A bronze drum, 58 mm across, is dragged round when the charging shaft of a breaker's spring drive rebounds, and this part must grip it so that it slips at 32 N m. From the drum's axis, with angles counted upward from the horizontal to the rear, the way the drum is dragged, an 8 mm post at 39 mm and -32° takes the 820 N reaction, and its shoulder and the drum's 62 mm flange leave 12.4 mm of width; a hand lever's lug, rounded to 6 mm radius, ends its stroke against the part with its centre at 38 mm and -96.5°, pushing with up to 0.9 kN; an M8 bolt with disc springs, 20 mm across, supplies 1,290 N. Yearly need is 1,500, for 10,000 operations each in indoor air at -25 to +40 °C.

A split ring closed by the sprung bolt gives a steady grip as it wears. It is laser-cut from 12 mm S355 plate, bored to 58 mm and then slit by 4 mm.

The bolt sits 42 mm from the axis, so the disc springs clear the drum's flange. With the band's middle at 30.5 mm, its tension is 1,290 × 42 / 30.5 = 1,780 N. The drum's drag slackens the band over the 298° from slit to eye, and tightens it over the other 62°. At an assumed friction of 0.1, which is 0.1 × 29 / 30.5 = 0.095 at the band's middle, this gives 1,780 × 0.0305 × (e^(0.095 × 1.08) - e^(-0.095 × 5.20)) = 27 N m, 5 N m too little. For 32 N m the bolt must be drawn up until the disc springs press with 1,290 × 32 / 27 = 1,530 N, to be set by test; flat, they give about 1,650 N. One ear has an 8.4 mm hole and the other an M8 thread.

The ring is 3 mm thick, so it can flex onto the drum. Its 32 mm outer radius meets the lever's lug, and the drum backs it there. The eye is bored 8.5 mm for the 8 mm post: the band floats with the drum, and the post only stops it from turning.

The part in build123d (millimetres):

```python
"""Brake band, drawn from x = 0 about the drum's axis, with y to the rear and z up.

It is fitted turned 30 degrees upward, which brings the eye from -62 to -32 degrees.
"""

import math
from build123d import *

def polar(centre, radius, angle):
    return (centre[0] + radius * math.cos(math.radians(angle)), centre[1] + radius * math.sin(math.radians(angle)))


def heading(start, end):
    return math.degrees(math.atan2(end[1] - start[1], end[0] - start[0]))


def width(span):
    return span[1] - span[0]


AXIS = (0, 0)
UP, DOWN = (Align.CENTER, Align.CENTER, Align.MIN), (Align.CENTER, Align.CENTER, Align.MAX)
EDGE = 0.3
DRUM_D = 58
BAND_X = (60.8, 72.8)
BAND_R = 32
BAND_GAP = 4
BAND_BLEND = 4
BAND_BOLT, BAND_BOLT_HOLE, BAND_EARS = 42, 8.4, (49, 26)  # the bolt's distance from the axis; the ears' reach, and their height together
BAND_EYE, BAND_EYE_R, BAND_EYE_ROOT, BAND_PLAY = polar(AXIS, 39, -62), 8, 14, 0.5
BRAKE_POST_D = 8


def side(x=0):
    return Plane.YZ.offset(x)


def boss(d, span, *places, mode=Mode.ADD):
    with BuildSketch(side(span[0])) as circles:
        with Locations(*(places or [AXIS])):
            Circle(d / 2)
    extrude(circles.sketch, amount=width(span), mode=mode)


def bore(d, span, *places):
    boss(d, span, *places, mode=Mode.SUBTRACT)


def rims(piece, d, *faces):
    """The round edges of this diameter at these x."""
    return piece.edges().filter_by(GeomType.CIRCLE).filter_by(lambda edge: any(math.dist((2 * edge.radius, edge.arc_center.X), (d, x)) < 0.001 for x in faces))


def web(*circles, plane=Plane.XY):
    """The outline of a lever: each circle, a place and a radius, is joined to the next by tangents."""
    with BuildSketch(plane) as outline:
        for place, radius in circles:
            with Locations(place):
                Circle(radius)
        for (a, ra), (b, rb) in zip(circles, circles[1:]):
            way, spread = heading(a, b), math.degrees(math.acos((ra - rb) / math.dist(a, b)))
            Polygon(polar(a, ra, way - spread), polar(b, rb, way - spread), polar(b, rb, way + spread), polar(a, ra, way + spread), align=None)
    return outline.sketch


def round_hollows(outline, radius):
    """Fillets the inside corners of a sketch."""
    face = outline.sketch_local.face()
    hollows = [corner for corner in outline.vertices() if sum(face.is_inside(polar((corner.X, corner.Y), 0.1, angle)) for angle in range(0, 360, 5)) > 37]
    fillet(hollows, radius)


def band_blank():
    with BuildPart() as blank:
        with BuildSketch(side()) as outline:
            Circle(BAND_R)
            RectangleRounded(*BAND_EARS, 1, align=(Align.MIN, Align.CENTER))
            add(web((AXIS, BAND_EYE_ROOT), (BAND_EYE, BAND_EYE_R)))
            round_hollows(outline, BAND_BLEND)
        extrude(amount=width(BAND_X))
        bore(DRUM_D, (0, width(BAND_X)))
    return blank.part


through = (0, width(BAND_X))
with BuildPart() as band:
    add(band_blank())
    chamfer(rims(band, DRUM_D, *through), EDGE)
    bore(BRAKE_POST_D + BAND_PLAY, through, BAND_EYE)
    Box(through[1], BAND_EARS[0], BAND_GAP, align=(Align.MIN, Align.MIN, Align.CENTER), mode=Mode.SUBTRACT)
    with Locations((through[1] / 2, BAND_BOLT, 0)):
        Cylinder(BAND_BOLT_HOLE / 2, BAND_EARS[1], align=UP, mode=Mode.SUBTRACT)
        Cylinder(8 / 2, BAND_EARS[1], align=DOWN, mode=Mode.SUBTRACT)  # M8

result = band.part
```
